Lower half of the fairing round a drone's rear boom arm. Datum: the boom's axis; y runs aft, z up.

- A 25 mm tube on the axis carries all flight loads; the fairing sees rotor wash and handling.
- The upper half meets it at z = 0. Half widths there: 32 at y 220, 27 at 380, 31 at 440, 46 at 536, 40 at 575, 25 at 620, 17 at 728.
- At y 220 it meets a housing that is 21 deep below the axis; at y 728, a collar of 33 diameter.
- Motor mounts round the tube reach 14.6 below the axis at y 515 and 557.
- Four M3 cap screws, heads 5.5 across, are driven from below at x ±19, y 515 and 557. They lean 2°, one way on the left boom and the other way on the right.
- Sun and salt air.
- 120 a year, one on each boom.

With the tube taking the loads, this is a light shell that must fair into its neighbours. I form it from ASA sheet and trim it on the router; the wall comes out at 1.15 mm.

Its depth starts at 21 mm, to match the housing, and eases to 17 mm at the collar. Under the motor it is 18 mm deep outside and 16.85 mm inside, so the motor mounts keep about 2.2 mm of room.

The edge is trimmed 0.09 mm below the axis, half of the seam's glue line. The ends stop 0.2 mm short of the housing and 0.15 mm short of the collar.

Four 9 mm holes let the driver and screw heads through. Over this depth a 2° lean shifts the screws by less than 1 mm, so the holes serve either lean and one shell fits both booms.

The part in CadQuery (millimetres):

```python
"""Rear arm bottom."""

import cadquery as cq

RIM = 0.09  # half the glue line between two shells
ROTOR_Y = 536
BOOM_WALL = 1.15
REAR_ARM = ((220, 32, -21, 37), (290, 28, -20, 31), (380, 27, -19, 27), (440, 31, -19, 25), (490, 41, -18, 23), (ROTOR_Y, 46, -18, 22), (575, 40, -18, 21), (620, 25, -17, 20), (670, 18, -17, 18), (728, 17, -17, 17))  # y, half width, bottom, top
COLLAR_Y = REAR_ARM[-1][0]
BLOCK_Y = 21
BLOCK_SCREW = 19
PLATE_SCREWS = [(x, y) for x in (BLOCK_SCREW, -BLOCK_SCREW) for y in (BLOCK_Y, -BLOCK_Y)]


def steps(a, b, count):
    return [a + (b - a) * k / count for k in range(count + 1)]


def faired(rows, s):
    """The row at s on natural cubic splines through the rows, as a batten would lie."""
    knots, count = [row[0] for row in rows], len(rows)
    h = [b - a for a, b in zip(knots, knots[1:])]
    k = min(max(sum(knot <= s for knot in knots) - 1, 0), count - 2)
    b = (s - knots[k]) / h[k]
    a, out = 1 - b, []
    for values in list(zip(*rows))[1:]:
        bend, carry = [0.0] * count, [0.0] * count
        for i in range(1, count - 1):
            pivot = 2 * (h[i - 1] + h[i]) - h[i - 1] * carry[i - 1]
            carry[i] = h[i] / pivot
            bend[i] = (6 * ((values[i + 1] - values[i]) / h[i] - (values[i] - values[i - 1]) / h[i - 1]) - h[i - 1] * bend[i - 1]) / pivot
        for i in range(count - 2, 0, -1):
            bend[i] -= carry[i] * bend[i + 1]
        out.append(a * values[k] + b * values[k + 1] + ((a ** 3 - a) * bend[k] + (b ** 3 - b) * bend[k + 1]) * h[k] ** 2 / 6)
    return out


def bezier(poles, t):
    while len(poles) > 1:
        poles = [a + (b - a) * t for a, b in zip(poles, poles[1:])]
    return poles[0]


def boom_poles(w, high):
    return [complex(w, 0), complex(w, 0.68 * high), complex(0.68 * w, high), 1j * high]


def boom_run(rows, y, wall=0.0):
    w, bottom, _ = faired(rows, y)
    quarter = [bezier(boom_poles(w - wall, bottom + wall), t) for t in steps(0, 1, 6)]
    return [cq.Vector(p.real, y, p.imag) for p in quarter] + [cq.Vector(-p.real, y, p.imag) for p in quarter[-2::-1]]


def boom_half(rows, y0, y1, wall=0.0, run_off=4.0):
    """The lower half, running on past the parting with draft, as its tool does."""
    sections = []
    for y in steps(y0, y1, max(4, round((y1 - y0) / 18))):
        run = boom_run(rows, y, wall)
        left = run[-1] + cq.Vector(-0.3, 0, run_off + wall)
        right = run[0] + cq.Vector(0.3, 0, run_off + wall)
        sections.append(cq.Wire.assembleEdges([
            cq.Edge.makeSpline(run, parameters=list(range(len(run)))),
            cq.Edge.makeLine(run[-1], left),
            cq.Edge.makeLine(left, right),
            cq.Edge.makeLine(right, run[0]),
        ]))
    return cq.Workplane(obj=cq.Solid.makeLoft(sections))


y0, y1 = REAR_ARM[0][0] + 0.2, COLLAR_Y - 0.15

shell = boom_half(REAR_ARM, y0, y1).cut(boom_half(REAR_ARM, y0 - 1, y1 + 1, BOOM_WALL))

above = cq.Workplane("XY", origin=(0, (y0 + y1) / 2, -RIM)).box(200, 600, 60, centered=(True, True, False))
shell = shell.cut(above)

# for the driver
holes = cq.Workplane("XY", origin=(0, ROTOR_Y, -60)).pushPoints(PLATE_SCREWS).circle(9 / 2).extrude(120)

result = shell.cut(holes)
```
